- The dry housing of an underwater camera head at 300 m. It holds the drives and carries the tilting cross shaft.
- Datum: the cross shaft's axis, x along it, z up along the pan axis.
- Above: the head enters with a spigot 66.95 mm across from z = 133, and 68.15 mm from 155 to 165. An O-ring sits at 151, and three M4 threads at 158.
- Inside: drive plates 66.4 mm across reach down to z = 28.9, with screw heads to 25.9. Gears below need a radius of 24 mm.
- Cross shaft: 12 mm. At each end come a 12 x 21 x 5 bearing from x = 24.5, a 1.5 mm washer from 29.8 and a 24 mm seal 4 mm wide.
- Camera and lamp clamps turn on the shaft from x = ±38.
- Below: a plug 49.95 mm across with an O-ring, and four screws on a 63 mm circle.
- 20 a year.

Sea pressure, a rotating head and running seals ask for a stiff, round, corrosion-proof body. I bore it from 316 hollow bar, 75 mm across, which leaves 0.5 mm to the clamps on each side.

The upper bore is 67 mm, so the drive plates slide in. Between the head and the lowest plate it opens to 70 mm. The 2.5 mm wall left there carries 3.0 × 37.5 / 2.5 = 45 MPa and saves weight.

Below z = 25 the bore narrows to 50 mm. That clears the gears, and the 12.5 mm wall has the depth for the cross shaft's seats, which are bored on the mill. Each seat steps from 24 to 21 mm, so the washer behind the seal rests on a shoulder and the sea's 1 kN never reaches the bearing.

The mouth is 68.2 mm wide, so the head's O-ring passes the screw holes untouched. The thick lower end also takes the plug's four M4 threads.

CAD program (CadQuery, mm):

```python
"""Pan body."""

import cadquery as cq

LEAD = 0.5                      # lead-in chamfer
TIGHT = 0.01                    # a ball bearing's seat is this much under its size
COARSE = {2: 0.4, 3: 0.5, 4: 0.7, 5: 0.8, 6: 1, 8: 1.25, 12: 1.75}
CLEAR = {2: 2.4, 3: 3.4, 4: 4.5, 5: 5.5, 6: 6.6, 8: 9}
SINK = 2.24                     # ISO 10642 head, in diameters

PAN_D = 75
PAN_CAP = 170
HEAD_FOOT = 133
BODY_TOP = PAN_CAP - 5
PAN_MOUTH = 68.2
PAN_LAND = BODY_TOP - 10
PAN_BELLY = [(67, HEAD_FOOT), (70, HEAD_FOOT - 5), (70, 29), (67, 29)]       # under the head the body is bored out to a wall of 2.5
PAN_BODY = [
    (50, -29), (52, -30), (PAN_D, -30), (PAN_D, BODY_TOP),
    (PAN_MOUTH + 2 * LEAD, BODY_TOP), (PAN_MOUTH, BODY_TOP - LEAD),
    (PAN_MOUTH, PAN_LAND - 0.2), (67, PAN_LAND - 2), *PAN_BELLY, (67, 25), (50, 25),
]
PAN_HEAD_SCREW_Z, PAN_HEAD_SCREWS, PAN_PLUG_PCD = BODY_TOP - 7, (90, 210, 330), 63
TILT_SEATS = (24.5, 29.8)
TILT_LIP = 18


def radial(steps, z):
    """A hole of any steps (diameter, depth), inward along x from the body's outside."""
    points = [(0, 0), *[(-depth, d / 2) for d, depth in steps], (-steps[-1][1], 0)]
    return (
        cq.Workplane("XZ", origin=(PAN_D / 2, 0, z))
        .polyline(points).close()
        .revolve(360, (0, 0), (1, 0))
    )


def tapped(d, depth):
    """A blind thread up from the foot, with the core hole three pitches deeper."""
    pitch = COARSE[d]
    core, pilot = round(d - pitch + 0.001, 1), depth + 3 * pitch
    return (
        cq.Workplane("XZ", origin=(PAN_PLUG_PCD / 2, 0, -30))
        .polyline([(0, 0), (d / 2, 0), (d / 2, depth), (core / 2, depth), (core / 2, pilot), (0, pilot + 0.3 * core)])
        .close()
        .revolve(360, (0, 0), (0, 1))
    )


def turned(tool, angle):
    return tool.rotate((0, 0, 0), (0, 0, 1), angle)


body = (
    cq.Workplane("XZ")
    .polyline([(d / 2, z) for d, z in PAN_BODY]).close()
    .revolve(360, (0, 0), (0, 1))
)

# tilt bearings and their seals
bearing, seal = (PAN_D / 2 - x for x in TILT_SEATS)
tilt = radial([(24, 0), (24, seal), (21 - TIGHT, seal), (21 - TIGHT, bearing), (TILT_LIP, bearing), (TILT_LIP, 17)], 0)
for angle in (0, 180):
    body = body.cut(turned(tilt, angle))

# countersunk head screws
head_screw = radial([(SINK * 4, 0), (CLEAR[4], (SINK * 4 - CLEAR[4]) / 2), (CLEAR[4], 5)], PAN_HEAD_SCREW_Z)
for angle in PAN_HEAD_SCREWS:
    body = body.cut(turned(head_screw, angle))

# plug screws
plug_screw = tapped(4, 9)
for angle in (45, 135, 225, 315):
    body = body.cut(turned(plug_screw, angle))

result = body
```
